- Job: joins a strut to the middle of an umbrella rib, as a pivot.
- Rib: a hardened steel U, 2.5 mm wide, 2.3 mm high and 0.25 mm thick, open downward. It has a 1.0 mm cross hole at half height, which is the datum, and is straight for 5 mm to each side of it.
- Strut: ends in a fork with 1.4 mm between its walls. It turns on a 1.2 mm rivet, 4.5 mm below the datum, through about 145°. Its end reaches 2.0 mm round the rivet.
- Load: about 15 N at the rivet, in the rib's plane.
- The rib may not be drilled further or heated.
- Rain and damp storage. 3.2 million a year.

Nothing may be welded to the hardened rib, so the clip wraps round it. Soft DC01 strip, 0.5 mm thick, is pierced, blanked and formed on a multi-slide, then crimped. A dimple from each side enters the rib's 1.0 mm hole and stops the clip from sliding.

Below the rib both sides jog inward and run down as a double lug, 1.2 mm wide in all. That leaves 0.2 mm in the fork, whose walls also keep the lug from opening. The jog ends 2.3 mm above the rivet, clear of the fork's 2.0 mm sweep. The inner bend radius is 0.3 mm, over half the strip's thickness.

The rivet hole is 1.3 mm. Two sheets of 0.5 mm carry 15 N with 15 / (1.2 × 1.0) = 12.5 MPa of bearing. The clip is 8 mm long and so stays on the rib's straight part. Bare DC01 would rust in the rain, so the formed clips are painted black before they are crimped on.

The part in CadQuery (millimetres):

```python
"""Rib clip. Slid along the rib and crimped, with a dimple driven into the rib's hole from each side. The stretcher's fork keeps its lug shut."""

from math import cos, radians, sin
import cadquery as cq

EYE_D = 1.3
RIB_W = 2.5
RIB_T = 0.25
DIMPLE_D = 1
CLIP_T, CLIP_L, CLIP_R, CLIP_SIDE, CLIP_JOG, CLIP_DROP, CLIP_EDGE = 0.5, 8, 0.55, 2, 68, 4.5, 1.8


def polar(length, angle):
    return cq.Vector(length * cos(radians(angle)), length * sin(radians(angle)))


def course(legs, start=(0, 0), heading=0):
    """Start, end and heading of each straight of a bent wire or strip; legs are (straight, radius, angle)."""
    at, straights = cq.Vector(start), []
    for feed, radius, angle in legs:
        end = at + polar(feed, heading)
        straights.append((at, end, heading))
        at = end + polar(2 * radius * sin(radians(abs(angle) / 2)), heading + angle / 2)
        heading += angle
    return straights


LUG_TOP = course([(0, CLIP_R, -CLIP_JOG), (CLIP_T, CLIP_R, CLIP_JOG), (0, 0, 0)], ((RIB_W + CLIP_T) / 2, -CLIP_SIDE / 2), -90)[-1][0]
LUG_L, CLIP_BACK = CLIP_DROP + CLIP_EDGE + LUG_TOP.y, RIB_W + CLIP_T - 2 * CLIP_R
CLIP_PATH = ([(feed, CLIP_R, angle) for feed, angle in ((LUG_L, -CLIP_JOG), (CLIP_T, CLIP_JOG), (CLIP_SIDE, 90), (CLIP_BACK, 90),
                                                        (CLIP_SIDE, CLIP_JOG), (CLIP_T, -CLIP_JOG), (LUG_L, 0))], (LUG_TOP.x, LUG_TOP.y - LUG_L), 90)


def strip_outline(straights, thickness):
    """Closed outline of a bent strip: up its right side and back down its left."""
    right = [(at + polar(thickness / 2, way - 90), end + polar(thickness / 2, way - 90)) for at, end, way in straights]
    left = [(end + polar(thickness / 2, way + 90), at + polar(thickness / 2, way + 90)) for at, end, way in reversed(straights)]
    outline = cq.Workplane("YZ").moveTo(right[0][0].x, right[0][0].y).lineTo(right[0][1].x, right[0][1].y)
    for at, end in right[1:]:
        outline = outline.tangentArcPoint((at.x, at.y), relative=False).lineTo(end.x, end.y)
    outline = outline.lineTo(left[0][0].x, left[0][0].y).lineTo(left[0][1].x, left[0][1].y)
    for at, end in left[1:]:
        outline = outline.tangentArcPoint((at.x, at.y), relative=False).lineTo(end.x, end.y)
    return outline.close()


def clip_blank():
    blank = strip_outline(course(*CLIP_PATH), CLIP_T).extrude(CLIP_L / 2, both=True)
    eye = cq.Workplane("XZ", origin=(0, 0, -CLIP_DROP)).circle(EYE_D / 2).extrude(RIB_W, both=True)
    return blank.cut(eye)


def dimple(y, side):
    return cq.Workplane("XZ", origin=(0, side * y, 0)).circle(DIMPLE_D / 2).extrude(side * RIB_T)


clip = clip_blank()
for side in (1, -1):
    clip = clip.union(dimple(RIB_W / 2, side)).cut(dimple(RIB_W / 2 + CLIP_T, side))

result = clip
```
